Chips leave a router's dust shoe through an opening at its front and must be led up into an extraction hose. Design the piece between. Datums: the spindle's axis, and the top of the shoe.

The opening faces forward, 160 mm ahead of the axis. It is 124 mm wide and 52 mm high inside, its upper edge 4 mm below the top, with walls of 4 mm. The hose has a 120 mm bore and comes straight down, 288 mm ahead of the axis. It needs 45 mm of straight length to grip, with a worm-drive clip. A hood's front wall stands 416 mm ahead.

The piece rides up and down 350 mm with the spindle and carries the hose's lower end. Wood and plastic chips rush through it. It stays on the shoe for good. 60 a year.

A flat opening has to become a round upright spigot within a short length. At 60 a year a mould doesn't pay, and printing in PA12 gives the hollow shape in one piece, tough enough for chips.

The duct is 132 mm wide and 60 mm high outside, like the shoe's neck, with 4 mm walls. Its front end is a half circle round the hose's axis, so chips find no corner to settle in. It ends 62 mm before the hood's wall.

The spigot is 120 mm in diameter and rises 65 mm. A ridge of 0.5 mm near its top keeps the clipped hose from sliding off.

A tongue 20 mm long enters the shoe with 0.4 mm of play a side, which glue fills. It narrows the passage to 118 x 46 mm, about half the hose's area. That is the price of a flat neck, and the suction has to be tested.

CAD program (build123d, mm):

```python
"""Shoe duct. The spindle's axis is x = y = 0, forward is -x, and the top of the shoe lies at z = 1245."""

from build123d import *

SHOE_Z = (1145, 1245)
SHOE_WALL = 4
SHOE_NECK = -160
DUCT_W, DUCT_Z, DUCT_X, DUCT_TOP = 132, 1185, -288, 1310
SHOE_PLAY = 0.4  # on each side of the tongue in the shoe's opening; polyurethane glue fills it
HOSE_D = 120
CUFF_BARB = 0.5  # height of the ridge round the spigot, above the hose's clip


def bore(places, d, depth):
    with Locations(*places):
        Cylinder(d / 2, depth, align=(Align.CENTER, Align.CENTER, Align.MAX), mode=Mode.SUBTRACT)


def turned(outline):
    """A solid of revolution about z, from (radius, z)."""
    with BuildPart(mode=Mode.PRIVATE) as part:
        with BuildSketch(Plane.XZ):
            Polygon(*outline, align=None)
        revolve(axis=Axis.Z)
    return part.part


def box(x, y, z, mode=Mode.ADD):
    with Locations((min(x), min(y), min(z))):
        Box(abs(x[1] - x[0]), abs(y[1] - y[0]), abs(z[1] - z[0]), align=Align.MIN, mode=mode)


def both(half):
    return -half, half


high, wall, spigot = SHOE_Z[1], SHOE_WALL, HOSE_D / 2
with BuildPart() as part:
    for inward, mode in ((0, Mode.ADD), (wall, Mode.SUBTRACT)):
        with BuildSketch(Plane.XY.offset(DUCT_Z + inward)):
            with Locations((DUCT_X, 0)):
                Circle(DUCT_W / 2 - inward)
                Rectangle(SHOE_NECK - DUCT_X - 2 * inward, DUCT_W - 2 * inward, align=(Align.MIN, Align.CENTER))
        extrude(amount=high - DUCT_Z - 2 * inward, mode=mode)
    box((SHOE_NECK, SHOE_NECK + 20), both(DUCT_W / 2 - wall - SHOE_PLAY), (DUCT_Z + wall + SHOE_PLAY, high - wall - SHOE_PLAY))
    box((SHOE_NECK - 2 * wall, SHOE_NECK + 20), both(DUCT_W / 2 - wall - 3), (DUCT_Z + wall + 3, high - wall - 3), Mode.SUBTRACT)
    with Locations((DUCT_X, 0, 0)):
        add(turned([(0, high), (spigot, high), (spigot, DUCT_TOP - 12), (spigot + CUFF_BARB, DUCT_TOP - 12), (HOSE_D / 2 - 0.5, DUCT_TOP), (0, DUCT_TOP)]))
    bore([Pos(DUCT_X, 0, DUCT_TOP)], HOSE_D - 2 * wall, DUCT_TOP - high + wall)

result = part.part
```
